A touchscreen sits in front of a therapy machine's column on a short hinged link. This part carries the hinge. Distances are forward from the front face of the column's steel tube.

- The tube is 120 mm wide with a 3 mm wall. A plastic shell hides it, with a 30 mm round hole for this part.
- The hinge axis is horizontal and crosswise, 208 mm out, on an M8 bolt. Two link plates grip the part's sides through 1.6 mm friction washers, 16 mm across.
- A 22 mm round spacer joins the plates, 25 mm from the hinge axis. The link should swing at least 20 degrees up and down, and then stop against it.
- The screen weighs about 2 kg, some 300 mm out. The hand that sets it adds 100 N.
- 150 a year.

The friction washers need two flat, parallel sides, which square bar has as it comes. A 20 mm square measures 28.3 mm over its corners, so it just passes the shell's 30 mm hole. The bending moment is 120 N x 0.3 m = 36 N m, which gives 36,000 / (20³ / 6) = 27 MPa.

The bar's own end is the swing stop. It runs 12 mm past the hinge axis. The spacer, 11 mm in radius, meets it when 25 x cos a = 23 mm, at 23 degrees up or down. No further stop is needed.

The part is therefore 220 mm of S235 bar, sawn square and welded to the tube. The crosswise hole is reamed to 8.1 mm, so the M8 bolt turns without visible slop at the screen.

The model, in CadQuery:

```python
"""Screen stalk."""

import cadquery as cq

SPINE_BACK = 8
STALK = 20
STALK_REACH = 200
STALK_END = 12

reach = STALK_REACH + SPINE_BACK

result = (
    cq.Workplane("XY")
    .rect(STALK, STALK)
    .extrude(reach + STALK_END)
    .faces(">X")
    .workplane(origin=(0, 0, reach))
    .hole(8.1)
)
```
